Four lasers and four photodiodes lie on a circuit board in one row, 0.625 to 1.375 mm off centre on either side at 0.25 pitch, with their faces 0.15 above the board, and their 850 nm light must pass to and from fibres that lie parallel to the board, 1.8 above it. From the row, the fibre ferrule's front face is 2.4 behind; it has two 0.7 mm holes, 4.6 apart, and is pressed forward with 10 N by a spring leaf that reaches down in front and has an opening 2.4 wide and 0.7 high at the fibres' height. Chips 0.25 high cover the board to 2.15 in front of the row and 2.8 off centre. The room is 9.3 wide and 4.2 high, at up to 85 °C, and 200,000 are needed a year.

Light has to turn a right angle and be focused at both ends, all in true register, so one clear moulding does everything. In polycarbonate the critical angle is about 40°, so a plain 45° face reflects totally and needs no mirror coat. Eight lenslets stand over the dies and eight before the fibres. The rear ones have a radius of 0.27, which focuses at about 0.27/0.57 = 0.47 mm, the distance to the ferrule's face. The front ones, with a radius of 0.23, focus at 0.23/0.57 = 0.40 mm, but the dies' faces are only 0.55 - 0.03 - 0.15 = 0.37 mm away, so they are slightly out of focus. The front radius must change to 0.21, which focuses at 0.21/0.57 = 0.37 mm.

Two pegs of 0.698 mm enter the ferrule's holes with 0.002 of play. The block is 6.4 long, 9 wide and 3.1 high, with a 1 mm rim that is glued to the board and closes over the dies in a room 0.55 high. A barb at the front, 2 mm wide, catches the spring leaf. The mould parts at the fibres' axis, and a slide forms the pegs and rear lenslets.

CAD program (FreeCAD, mm):

```python
"""Lens block."""

import math

import FreeCAD as App
import Part
from FreeCAD import Vector

EDGE_R = 0.3
DRAFT = 1
CORE_DRAFT = 2.5
CORNER_R = 0.4
PLAY = 0.1
GAP = 0.05
AXIS_H = 1.8
LENS_FRONT, LENS_BACK, LENS_W, LENS_H, LENS_RIM, DIE_ROOM = -4, 2.4, 9, 3.1, 1, 0.55
MIRROR_W, MIRROR_UNDER, MIRROR_FLOOR = 4, 0.25, 1
WINDOW_W, WINDOW_H, WINDOW_D = 3.4, 1, 0.5
DIE_LENS_R, FIBRE_LENS_R, LENSLET_H = 0.23, 0.27, 0.03  # fibre ends lie at their lenslets' foci, dies 0.03 inside theirs
PEG_D = 0.7
PEG_PITCH = 4.6
FIBRE_D = 0.25
PEG_L = 1.5
PEG_PLAY = 0.002
FIBRE_YS = [(place - 6.5) * FIBRE_D for place in (1, 2, 3, 4, 9, 10, 11, 12)]
BARB_W = 2
BARB_OUT = 0.35
EYE_ZS = (-0.4, 0.3)

X, Y = Vector(1, 0, 0), Vector(0, 1, 0)


def prism(x0, x1, width, z0, z1, angle):
    """A rectangle at z0, symmetric about x, drawn out to z1 with draft."""
    height = abs(z1 - z0)
    inset = height * math.tan(math.radians(angle))
    side = width / 2
    wedge = Part.makeWedge(
        x0, 0, -side, -side + inset, x0 + inset,
        x1, height, side, side - inset, x1 - inset,
    )
    wedge.rotate(Vector(0, 0, 0), X, 90 if z1 > z0 else -90)
    wedge.translate(Vector(0, 0, z0))
    return wedge


def profile(points, width):
    """A polygon of (x, z) points, extruded to a width symmetric about x."""
    corners = [Vector(x, -width / 2, z) for x, z in points]
    return Part.Face(Part.makePolygon(corners + corners[:1])).extrude(Y * width)


foot, notch_x = AXIS_H - MIRROR_UNDER, -MIRROR_UNDER - MIRROR_FLOOR
root, tip = LENS_FRONT + PLAY, LENS_FRONT - BARB_OUT

halves = []
for z in (0, LENS_H):
    half = prism(LENS_FRONT, LENS_BACK + 1, LENS_W, AXIS_H, z, DRAFT)
    corner_edges = [e for e in half.Edges if e.BoundBox.ZLength > AXIS_H / 2]
    halves.append(half.makeFillet(CORNER_R, corner_edges))
lower, upper = halves
beyond = Part.makeBox(2, 2 * LENS_W, 2 * LENS_H, Vector(LENS_BACK, -LENS_W, AXIS_H - LENS_H))

# barb for the clip
barb = profile(
    [
        (root, AXIS_H + EYE_ZS[0] + GAP),
        (root, AXIS_H + EYE_ZS[1]),
        (tip, AXIS_H),
        (tip, AXIS_H + EYE_ZS[0] + GAP),
    ],
    BARB_W,
)

die_room = prism(LENS_FRONT + LENS_RIM, LENS_BACK - LENS_RIM, LENS_W - 2 * LENS_RIM, 0, DIE_ROOM, CORE_DRAFT)
die_room = die_room.makeFillet(EDGE_R, [e for e in die_room.Edges if e.BoundBox.ZMax > DIE_ROOM / 2])

# its 45 degree wall turns the light by total reflection
notch = profile(
    [(notch_x, foot), (-MIRROR_UNDER, foot), (LENS_H - AXIS_H, LENS_H), (notch_x - PLAY, LENS_H)],
    MIRROR_W,
)
notch = notch.makeFillet(
    EDGE_R,
    [e for e in notch.Edges if e.BoundBox.YLength > MIRROR_W / 2 and e.BoundBox.ZMax < AXIS_H],
)

window = Part.makeBox(
    WINDOW_D, WINDOW_W, WINDOW_H, Vector(LENS_BACK - WINDOW_D, -WINDOW_W / 2, AXIS_H - WINDOW_H / 2)
)
window = window.makeFillet(
    EDGE_R,
    [e for e in window.Edges if e.BoundBox.XLength > WINDOW_D / 2 and e.BoundBox.YLength < WINDOW_D / 2],
)

peg_r = (PEG_D - PEG_PLAY) / 2
pegs = []
for y in (-PEG_PITCH / 2, PEG_PITCH / 2):
    shank = Part.makeCylinder(peg_r, PEG_L - PLAY, Vector(LENS_BACK, y, AXIS_H), X)
    end = Part.makeCone(peg_r, peg_r - PLAY, PLAY, Vector(LENS_BACK + PEG_L - PLAY, y, AXIS_H), X)
    pegs.append(shank.fuse(end))

die_lenses = [
    Part.makeSphere(DIE_LENS_R, Vector(0, y, DIE_ROOM - LENSLET_H + DIE_LENS_R), Y)
    for y in FIBRE_YS
]
fibre_lenses = [
    Part.makeSphere(FIBRE_LENS_R, Vector(LENS_BACK - WINDOW_D + LENSLET_H - FIBRE_LENS_R, y, AXIS_H), Y)
    for y in FIBRE_YS
]

result = (
    lower.fuse(upper)
    .cut(beyond)
    .fuse(barb)
    .cut(die_room)
    .cut(notch)
    .cut(window)
    .multiFuse(pegs)
    .removeSplitter()
)
for lens in die_lenses + fibre_lenses:
    result = result.fuse(lens)

Part.show(result)
```
